This base carries an 80 kg bench incubator with 30 kg inside on four M10 feet, screwed into weld nuts on its floor, at x ±295, y 22 and 622 (mm from centreline, front and bench), about 270 N each on average, and houses its mains wiring. It stands between side panels at x ±309, a kick plate at y 1 and rear sheets at y 649, from z 30 to a deck at z 109; M4 screws through the deck at x ±297, y 18 and 598 hold the front frame and rear wall. A cord and hose leave downward at x 273, y 170 to 370, sockets face right at y 145 to 395, a mains switch sits left at y 400, z 70, door cables pass in front at x ±278, z 83, and a lock strike at x -22, z 87 is pulled forward at x 0 with 190 N. A tab bent down from the deck backs the front wall there and takes M4 screws through it at x -48 and 15, z 100; 2,000 a year, room air.

The base has to hold weight, give the deck a seat and leave space for wiring, so I fold it as an open tray of 618 x 648 x 79 mm. It is 1.5 mm galvanised sheet, punched flat first. Other panels hide it, so zinc is protection enough without paint.

The left and right walls end in 24 mm lips turned inward. They carry the deck and put metal under its screws at x ±297. The front and rear walls have no lip, and 570 mm stays open between the side lips for laying wires from above.

Each foot stands 14 mm inside a side wall's outer face, so its load runs into the folded wall with little bending of the floor.

Most screws run in drawn collars. These give 1.5 + 1.1 = 2.6 mm of thread, nearly four turns of M4, where flat sheet gives two. The strike's 190 N hangs on two of them, and leverage raises their load above that.

A 46 x 200 mm window in the floor lets out cord and hose.

CAD program (CadQuery, mm):

```python
"""Base. The origin is the middle of the floor's underside, at x 0, y 325, z 30 from centreline, front and bench."""

import math

import cadquery as cq

PAIR = (-1, 1)
T = 1
T_FRAME = 1.5
COLLAR = 1.1
WIDTH = 620
DEPTH = 650
SKIRT = 30
DECK_Z = 110
SIDE, INSIDE, MID_Y = WIDTH / 2, WIDTH - 2 * T, DEPTH / 2
WALL_Y = 585
FOOT_X, FOOT_Y = 295, (22, 622)
COVER_SCREW = 214
PLUG_Y, PLUG_Z, PLUG_D = 55, 54, 24
SPACER_X = 296
PANEL_Y = 270
PANEL_L = 280
PANEL_Z = 70
EXIT_X, EXIT_W, EXIT_L = 273, 46, 200  # cord and gas hose leave downward
ROCKER_Y = 400
TAB_X = (-60, 27)
LOCK_Z = 87
SWITCH_X, SAMPLE_X, SAMPLE_Z = 45, 235, 52
LOOM_Z = 83
PASS_X = 278
PASS_W = 40
PASS_H = 34
LIP = 24

high = DECK_Z - T - SKIRT

# Outer faces of the walls, the lips' top and the floor's top, with the product's coordinates in each plane (x reversed in BACK)
FRONT = cq.Plane.named("XZ", (0, T - MID_Y, -SKIRT))
BACK = cq.Plane(origin=(0, MID_Y - T, -SKIRT), xDir=(-1, 0, 0), normal=(0, 1, 0))
RIGHT = cq.Plane.named("YZ", (INSIDE / 2, -MID_Y, -SKIRT))
LEFT = cq.Plane.named("YZ", (-INSIDE / 2, -MID_Y, -SKIRT))
TOP = cq.Plane.named("XY", (0, -MID_Y, high))
FLOOR = cq.Plane.named("XY", (0, -MID_Y, T_FRAME))

COVER_SCREWS = [(MID_Y + s * COVER_SCREW, 64) for s in PAIR]
FRAME_FEET = [(s * (SIDE - 13), 18) for s in PAIR]
WALL_FEET = [(s * (SIDE - 13), WALL_Y + 13) for s in PAIR]
KICK_SCREWS = [(-295, 55), (-15, 45), (130, 85), (165, 85), (295, 55)]
STRIKE_SCREWS = [(-15, LOCK_Z), (-29, LOCK_Z)]
TAB_SCREWS = [(TAB_X[0] + 12, DECK_Z - 10), (TAB_X[1] - 12, DECK_Z - 10)]
REAR_LOW = [(s * SPACER_X, 80) for s in PAIR]
CLIP_REACH = 10
CLIP_TURN = math.radians(200)
CLIPS = [(-200, 165), (-200, 205)]  # hold the door's cables
CLIP_SCREWS = [
    (x - CLIP_REACH * math.sin(CLIP_TURN), y + CLIP_REACH * math.cos(CLIP_TURN))
    for x, y in CLIPS
]
FEET = [(s * FOOT_X, y) for s in PAIR for y in FOOT_Y]


def tray(w, h, t, high, lip):
    """A sheet of w x h outside, with flanges of this height; lip turns the left and right ones in."""
    sides = (
        cq.Workplane("XZ")
        .center(0, high / 2)
        .rect(w, high)
        .extrude(h / 2 - 2 * t, both=True)
        .edges("|Y")
        .fillet(2 * t)
    )
    hollow = (
        cq.Workplane("XZ")
        .center(0, high / 2)
        .rect(w - 2 * t, high - 2 * t)
        .extrude(h / 2 - 2 * t, both=True)
        .edges("|Y")
        .fillet(t)
    )
    mouth = cq.Workplane("XY", origin=(0, 0, high)).box(w - 2 * lip, h, 4 * t)
    sides = sides.cut(hollow).cut(mouth)

    ends = (
        cq.Workplane("XY")
        .box(w - 4 * t, h, high, centered=(True, True, False))
        .edges("|X and <Z")
        .fillet(2 * t)
    )
    hollow = (
        cq.Workplane("XY", origin=(0, 0, t))
        .box(w - 4 * t, h - 2 * t, high, centered=(True, True, False))
        .edges("|X and <Z")
        .fillet(t)
    )
    return sides.union(ends.cut(hollow))


def holes(sheet, plane, spots, d, reach=6):
    return sheet.cut(cq.Workplane(plane).pushPoints(spots).circle(d / 2).extrude(reach, both=True))


def windows(sheet, plane, spots, w, h, reach=6):
    return sheet.cut(cq.Workplane(plane).pushPoints(spots).rect(w, h).extrude(reach, both=True))


def collars(sheet, plane, spots, t, m=4):
    """Tapped collars that go into the sheet from the plane."""
    outside = cq.Workplane(plane).pushPoints(spots).circle((m + t) / 2).extrude(-(t + COLLAR))
    thread = cq.Workplane(plane).pushPoints(spots).circle(m / 2).extrude(-(t + COLLAR))
    return sheet.union(outside).cut(thread)


base = tray(INSIDE, DEPTH - 2 * T, T_FRAME, high, LIP)
base = collars(base, TOP, FRAME_FEET + WALL_FEET, T_FRAME)
base = collars(base, BACK, REAR_LOW, T_FRAME)
base = collars(base, RIGHT, COVER_SCREWS, T_FRAME)
base = collars(base, FRONT, KICK_SCREWS + STRIKE_SCREWS, T_FRAME)
base = holes(base, FRONT, TAB_SCREWS, 4.5)
base = windows(base, LEFT, [(ROCKER_Y, PANEL_Z)], 19.2, 12.9)
base = holes(base, FLOOR, FEET, 12.5)
base = collars(base, FLOOR, CLIP_SCREWS, T_FRAME)
for side in (LEFT, RIGHT):
    base = holes(base, side, [(PLUG_Y, PLUG_Z)], PLUG_D + 2)
base = holes(base, FRONT, [(SWITCH_X, LOCK_Z)], PLUG_D + 2)
base = windows(base, FRONT, [(s * PASS_X, LOOM_Z) for s in PAIR], PASS_W, PASS_H)
base = holes(base, FRONT, [(SAMPLE_X, SAMPLE_Z)], 8.5)
base = windows(base, RIGHT, [(PANEL_Y, PANEL_Z)], PANEL_L - 30, 50)
base = windows(base, FLOOR, [(EXIT_X, PANEL_Y)], EXIT_W, EXIT_L)

result = base
```
